When a fighting robot is rammed from behind or backs into a ring post, this bar takes the blow, up to about 1,000 N at mid-length. It is carried by two upright round posts, 12 mm thick and 182 mm apart, whose tops are 64.5 mm above the floor and have M4 threads; an opponent's toe strikes between 47 and 79 mm above the floor, and the robot's rear wall stands 10 mm ahead of the posts' axes. A foam strip is glued along its rear face, and 50 bars are needed a year for indoor use.

The bar is a beam on two posts, hit in the middle. Square 6061 tube of 15 × 15 × 1 mm has a section modulus of 245 mm³, so 1,000 N gives 1,000 × 182 / 4 / 245 = 186 MPa, below the alloy's yield of about 240. It also offers the foam a flat face, which round tube doesn't. The shape needs only a saw and a drill jig.

A length of 200 mm carries it 9 mm past each post's axis. Its half depth of 7.5 mm leaves 2.5 mm to the wall in front.

Each post enters through a 12.2 mm hole in the bottom wall and ends against the inside of the top wall, where an M4 screw holds it. The screw therefore clamps one wall on a solid end and can't crush the tube, and the hole steadies the post lower down. The bar then spans 50.5 to 65.5 mm above the floor, within the height of a toe.

The model, in FreeCAD:

```python
"""Bumper. The origin is the middle of the bar, 58 mm above the floor and midway between the posts' axes; x runs along the bar and z points up."""

import FreeCAD as App
import Part
from FreeCAD import Vector

CLEAR = {2.5: 2.9, 3: 3.4, 4: 4.5}  # clearance holes, ISO 273 medium
BUMPER = 15
BUMPER_WALL = 1
BUMPER_L = 200
BUMPER_SOCKET = 12.2
BUMPER_POST_X = 91
FAR = 700


def box(length, width, height):
    """A box centred on the origin."""
    return Part.makeBox(length, width, height, Vector(-length / 2, -width / 2, -height / 2))


def holes(centres, d, start=-FAR, end=FAR):
    """Upright cylinders to cut away, from one level to another."""
    return [Part.makeCylinder(d / 2, end - start, Vector(x, y, start)) for x, y in centres]


posts = [(BUMPER_POST_X, 0), (-BUMPER_POST_X, 0)]
bumper = box(BUMPER_L, BUMPER, BUMPER)
bumper = bumper.cut(box(BUMPER_L, BUMPER - 2 * BUMPER_WALL, BUMPER - 2 * BUMPER_WALL))
bumper = bumper.cut(holes(posts, BUMPER_SOCKET, -FAR, 0))  # the posts reach up to its top wall
bumper = bumper.cut(holes(posts, CLEAR[4]))

result = bumper.removeSplitter()
Part.show(result)
```
